A drone's slide-in battery has an ABS tray, 33.4 × 76 mm outside with 1.1 mm walls, and this part closes it for good. From the middle of the tray's front edge at its underside, the rim is 13.4 mm high, and guide rails in the aircraft run at 14.7 mm. Two circuit boards lie with their tops at 4.2 mm, from 1.3 to 15.2 mm back, meeting 5.5 mm right of the middle. One has a power socket in the front wall, 10.2 mm wide and 10.7 high at its top; the other a USB-C socket in the right wall, centred 8.25 mm back, top at 7.5. Both boards must stay down when plugs are pulled. Behind them lies a 30 × 56 mm cell, top at 12.1 mm, which needs a tenth of its 11 mm thickness to swell. At the tail, 73 mm back, the aircraft's opening above the pack reaches up to 17.2 mm and is 39 mm wide. Yearly need: 60,000.

Nobody should open a lithium pack, so the lid is welded ultrasonically to the tray. That calls for the same ABS, injection moulded. Flat on flat, plate and rim would touch over the wall's whole 1.1 mm, and the melt would start late and unevenly. So the plate's underside has a pointed ridge, 0.3 mm high and 0.6 mm wide at its root, 0.55 mm in from the edge, so that it stands on the middle of the tray's wall. It runs all round except over the two notches, and melts away in the weld. Its section of 0.3 × 0.6 / 2 = 0.09 mm² spreads over the wall to a film under 0.1 mm thick, so the lid still clears the rails, and the boards get no more play than that.

The plate is 1.1 mm thick and ends at 14.5 mm, 0.2 mm under the rails, of which the weld's film takes less than 0.1 mm. Its underside leaves 13.4 − 12.1 = 1.3 mm over the cell, enough for the 1.1 mm of swelling. A 0.5 mm locating lip runs inside the tray's walls but is left out along the cell, where it would cut that room to 0.8 mm.

Two ribs at 5.5 mm each side of the middle reach down to 4.2 mm and hold the boards on their ledges. Tabs fill the tray's notches above the two sockets. They end at 10.8 and 7.7 mm, so they close the case and also stop the sockets from lifting.

At the tail a 1.4 mm upright wall, 39.6 mm wide, laps the sides of the opening, rises to its upper edge, and closes the aircraft when the battery is home.

The model, in build123d:

```python
"""Battery lid."""

import math
from build123d import *

WALL = 1.2
DRAFT = 0.8
SHUT_OFF = 3.5  # the lean of faces where the mould's halves shut on each other
SEAM_Y, SEAM_Z, SEAM_SLOPE = -46, 49.5, 4  # the joint between the frame and the top shells falls to the tail
TAIL_Y = 62
FOOT_HALF, FOOT_TAPER = 21.6, 0.015  # half width of the frame's lower edge at the chin, and its fall to the tail
CHIN_Y = -57
FLOOR = 23.6
PLUG_WIDTH = 11.6
THIN_BOARD = 0.8
BATTERY_AT = (0, -11, FLOOR + WALL)
BATTERY = (33.4, 76, 14.5)
BATTERY_WALL = 1.1
RIDGE, RIDGE_WIDE, RIDGE_LEAN = 0.3, 0.6, 43  # height, width at the root, and the lean of its flanks, which leaves a tip 0.04 wide
CELL = (30, 56, 11)
CELL_Y = 17.2
PACK_BOARD_Y = (1.3, 15.2)
PACK_BOARD_Z = 3.4
USB_AT = (13, 8.25)
PACK_JOINT, PACK_RIB_Y = 5.5, 9.6  # the guard's board and the charger's meet at this x, between ribs of tray and lid
CUT = Mode.SUBTRACT


def tan(angle):
    return math.tan(math.radians(angle))


def spot(axis, s, u, v):
    return Vector({"x": (s, u, v), "y": (u, s, v), "z": (u, v, s)}[axis])


def contour(corners, axis, s):
    """A closed outline square to an axis. A corner is (u, v), or (u, v, r) if it is rounded over r; r = None bows the whole side toward it."""
    points, count = [spot(axis, s, *c[:2]) for c in corners], len(corners)
    sizes = [c[2] if len(c) > 2 else 0 for c in corners]

    def leaves(i, j):
        side = points[j % count] - points[i]
        most = side.length * (0.75 if sizes[j % count] == 0 else 0.49)
        return points[i] + side.normalized() * (sizes[i] * most / (sizes[i] ** 4 + most ** 4) ** 0.25)

    edges = []
    for i, size in enumerate(sizes):
        if size is not None:
            j = (i + 1) % count
            if size:
                edges.append(Edge.make_bezier(leaves(i, i - 1), points[i], leaves(i, j)))
            if sizes[j] is None:
                edges.append(Edge.make_bezier(leaves(i, j), points[j], leaves((j + 1) % count, j)))
            else:
                edges.append(Edge.make_line(leaves(i, j), leaves(j, i)))
    return Wire(edges)


def normals(corners):
    """The inward normal of each side of an anticlockwise outline."""
    return [Vector(a[1] - b[1], b[0] - a[0]).normalized() for a, b in zip(corners, corners[1:] + corners[:1])]


def inset(corners, by):
    """An anticlockwise outline with its sides moved inward, by one amount or by one each."""
    ways, out = normals(corners), []
    by = by if isinstance(by, list) else [by] * len(corners)
    for i, corner in enumerate(corners):
        middle = (ways[i - 1] + ways[i]).normalized()
        across = Vector(-middle.Y, middle.X)
        c, s = ways[i].dot(middle), ways[i].dot(across)
        move = middle * ((by[i] + by[i - 1]) / (2 * c)) + across * ((by[i] - by[i - 1]) * s / (2 * (s * s + 0.05 * (1 - abs(s) * 2) ** 2 * (abs(s) < 0.5))))
        size = corner[2] if len(corner) > 2 else 0
        out.append((corner[0] + move.X, corner[1] + move.Y, size and max(size - min(by[i], by[i - 1]) * s / c, 0.4)))
    return out


def prism(corners, s0, s1, draft=0.0, axis="z"):
    """An outline extruded from s0 to s1; with draft it narrows on the way, with negative draft it widens."""
    if not draft:
        return Solid.extrude(Face(contour(corners, axis, s0)), spot(axis, s1 - s0, 0, 0))
    if sum(a[0] * b[1] - a[1] * b[0] for a, b in zip(corners, corners[1:] + corners[:1])) < 0:
        corners = corners[::-1]
    if draft < 0:
        corners, s0, s1, draft = inset(corners, abs(s1 - s0) * tan(draft)), s1, s0, -draft
    if any(len(c) > 2 and c[2] != 0 for c in corners):
        return Solid.make_loft([contour(corners, axis, s0), contour(inset(corners, abs(s1 - s0) * tan(draft)), axis, s1)], ruled=True)
    rings = [[spot(axis, s, *c[:2]) for c in ring] for s, ring in ((s0, corners), (s1, inset(corners, abs(s1 - s0) * tan(draft))))]
    sides = [[rings[0][i - 1], rings[0][i], rings[1][i], rings[1][i - 1]] for i in range(len(corners))]
    return Solid(Shell([Face(Wire.make_polygon(ring)) for ring in rings + sides])).fix()


def oblong(u0, u1, v0, v1, r=0):
    (u0, u1), (v0, v1) = sorted((u0, u1)), sorted((v0, v1))
    return [(u0, v0, r), (u1, v0, r), (u1, v1, r), (u0, v1, r)]


def block(x0, x1, y0, y1, z0, z1, draft=0.0, r=0):
    """A rib, pad or pocket that stands on z0."""
    return prism(oblong(x0, x1, y0, y1, r), z0, z1, draft)


def both(*solids):
    """Features of the right side, with their twins on the left."""
    return [twin for solid in solids for twin in (solid, solid.mirror(Plane.YZ))]


def seam_z(y):
    return SEAM_Z - (y - SEAM_Y) * tan(SEAM_SLOPE)


def foot_half(y):
    return FOOT_HALF - (y - CHIN_Y) * FOOT_TAPER


def pack_outline(grow=0.0):
    return oblong(-BATTERY[0] / 2 - grow, BATTERY[0] / 2 + grow, -grow, BATTERY[1] + grow, max(2 + grow, 0.4))


def pack_ports(top, grow=0.0):
    """The notches for the power socket and for the USB-C socket (8.94 x 3.26)."""
    sill, half = PACK_BOARD_Z + THIN_BOARD - 0.1, PLUG_WIDTH / 2 - 0.6 + grow
    return [block(-half, half, -1, BATTERY_WALL + 0.3, sill, top, -SHUT_OFF),
            block(BATTERY[0] / 2 - BATTERY_WALL - 0.3, BATTERY[0], USB_AT[1] - 4.65 - grow, USB_AT[1] + 4.65 + grow, sill, top, -SHUT_OFF)]


high, rim = BATTERY[2], BATTERY[2] - BATTERY_WALL
sill = PACK_BOARD_Z + THIN_BOARD
with BuildPart() as lid:
    add(prism(pack_outline(), rim, high))
    add(block(-foot_half(TAIL_Y), foot_half(TAIL_Y), TAIL_Y - BATTERY_AT[1] + 0.1, TAIL_Y - BATTERY_AT[1] + 1.5, rim, seam_z(TAIL_Y) - BATTERY_AT[2], DRAFT))
    add(prism(pack_outline(-BATTERY_WALL - 0.1), rim, rim - 0.5))
    add([prism(pack_outline(-BATTERY_WALL - 1.1), rim, rim - 0.6), block(-20, 20, PACK_BOARD_Y[1], CELL_Y + CELL[1] + 0.6, rim, rim - 0.6)], mode=CUT)  # no lip lies over the cell
    # the ridge that melts in the ultrasonic weld, on the middle of the tray's wall; over the ports the tabs take it in
    outer, inner = [pack_outline((s * RIDGE_WIDE - BATTERY_WALL) / 2) for s in (1, -1)]
    add(prism(outer, rim, rim - RIDGE, RIDGE_LEAN) - prism(inner, rim, rim - RIDGE, -RIDGE_LEAN))
    # tabs close the ports; they and two ribs hold the boards down
    power_port, usb_port = pack_ports(high, -0.05)
    add([power_port & block(-12, 12, 0.05, BATTERY_WALL + 0.2, rim, sill + 6.6),
         usb_port & block(BATTERY[0] / 2 - BATTERY_WALL - 0.2, BATTERY[0] / 2 - 0.05, 2, 14.5, rim, sill + 3.5, DRAFT),
         *both(block(PACK_JOINT - 0.7, PACK_JOINT + 0.7, PACK_RIB_Y - 1, PACK_RIB_Y + 1, rim, sill, 0.6))])

result = lid.part
```
